The upper end of a flat dust bellows, 16 g in weight, has to hang in front of the block that closes a lift column. From the lead screw's axis, on the block's top face, the block offers M3 threads at x 16, y ±18 and ends at x 22; a 22 mm bearing seat round the axis must stay open; the bellows' end plate lies against the underside of the part, level with the block's top, with M3 holes at x 49, y ±35 and its screws driven from below. The column's cover leaves room to x 56.8, y ±68 and 12 mm above the block; 120 a year are needed, in dry indoor air.

With both neighbours on one level and only a light bellows to carry, a flat plate is enough: DC01 steel, 2 mm thick, laser-cut and zinc-plated. The bellows' screws sit 27 mm beyond the block, an overhang that 2 mm steel carries with no fold.

The plate measures 44 x 80 mm. It starts at x 11, at the rim of the bearing, and ends at x 55, which leaves 1.8 mm to the cover.

Because the bellows' screws come from below, their threads must already be in the plate. Two M3 clinch nuts sit in 4.2 mm holes and stand 1.5 mm above it, well within the height allowed. Two 3.4 mm holes take the screws into the block.

The model, in build123d:

```python
"""Bellows anchor."""

from build123d import *

def grid(xs, ys):
    return [(x, y) for x in xs for y in ys]


CLEAR = {2: 2.4, 3: 3.4, 4: 4.5, 5: 5.5, 6: 6.6}
CLINCH = {3: (4.2, 6.3, 1.5), 4: (5.4, 7.9, 2), 6: (8.7, 11, 4)}  # hole, body, height
SHOULDER_D = 18
PLATE_T = 2
BELLOWS_X = 49
BELLOWS_D = 12
EAR_W = 80
EAR_HOLES = grid((BELLOWS_X,), (-35, 35))
ANCHOR_HOLES = grid((16,), (-18, 18))


def about(size):
    return -size / 2, size / 2


def holes(points, d):
    with Locations(*points):
        Circle(d / 2, mode=Mode.SUBTRACT)


def outline(xs, ys, r):
    with Locations((sum(xs) / 2, sum(ys) / 2)):
        RectangleRounded(xs[1] - xs[0], ys[1] - ys[0], r)


with BuildPart() as anchor:
    with BuildSketch():
        outline((SHOULDER_D / 2 + 2, BELLOWS_X + BELLOWS_D / 2), about(EAR_W), 2)
        holes(ANCHOR_HOLES, CLEAR[3])
        holes(EAR_HOLES, CLINCH[3][0])
    extrude(amount=PLATE_T)

result = anchor.part
```
